- Two of these, one on each side, hold an upright thruster in a round gap of an underwater vehicle's deck.
- Datum: the thruster's flat mounting pad is the plane x = 0, the deck's top is z = 0, and y = 0 passes through the thruster's axis, which lies at x = −54.
- Pad: four M4 threads at y ±22, z 17 and 37.
- Deck: 12 mm plastic plate that begins at x = 0, with 6.6 mm holes at x 23, y ±18.
- Beyond x = 26 a float hangs 45 mm above the deck.
- Thrust is 80 N, up or down. One bracket must be able to carry it alone.
- Sea water to 300 m; 24 a year.

A vertical pad over a horizontal deck is an angle's job, so I saw lengths from extruded 6061-T6 angle and drill them in a jig. There is no weld or bend to correct, and black anodising protects it in the sea.

The piece is 60 mm long and 6 mm thick. That length holds the 44 mm hole spacing with 8 mm to each end. The upright leg is 50 mm high, 13 mm above the top screws, and stands inboard of the float. The foot is 40 mm deep and lies wholly on the deck, with room under the float for the screw heads.

If one bracket takes all the thrust, 80 N acts 77 mm from the deck bolts: 6.2 N m. Across the two bolt holes 46.8 mm of width remains, a modulus of 281 mm³, so the stress is 22 MPa. Stiffness, not strength, justifies the 6 mm.

CAD program (CadQuery, mm):

```python
"""Thruster bracket."""

import cadquery as cq

CLEAR = {2: 2.4, 2.5: 2.9, 3: 3.4, 4: 4.5, 5: 5.5, 6: 6.6, 8: 9}
NOZZLE_HALF = 27
PAD_HOLES = [(y, z) for y in (-22, 22) for z in (-10, 10)]
BRACKET_THICK, BRACKET_WIDE, BRACKET_HIGH, BRACKET_FOOT, BRACKET_BOLTS = 6, 60, 50, 40, [(23, -18), (23, 18)]


def bracket(wide, holes, m):
    """A length of angle with a thruster's pad on its back."""
    t = BRACKET_THICK
    angle = (
        cq.Workplane("XZ")
        .polyline([(0, 0), (BRACKET_FOOT, 0), (BRACKET_FOOT, t), (t, t), (t, BRACKET_HIGH), (0, BRACKET_HIGH)])
        .close()
        .extrude(wide / 2, both=True)
    )
    bolts = cq.Workplane("XY").pushPoints(holes).circle(CLEAR[m] / 2).extrude(t)
    pad = (
        cq.Workplane("YZ", origin=(0, 0, NOZZLE_HALF))
        .pushPoints(PAD_HOLES)
        .circle(CLEAR[4] / 2)
        .extrude(t)
    )
    return angle.cut(bolts).cut(pad)


result = bracket(BRACKET_WIDE, BRACKET_BOLTS, 6)
```
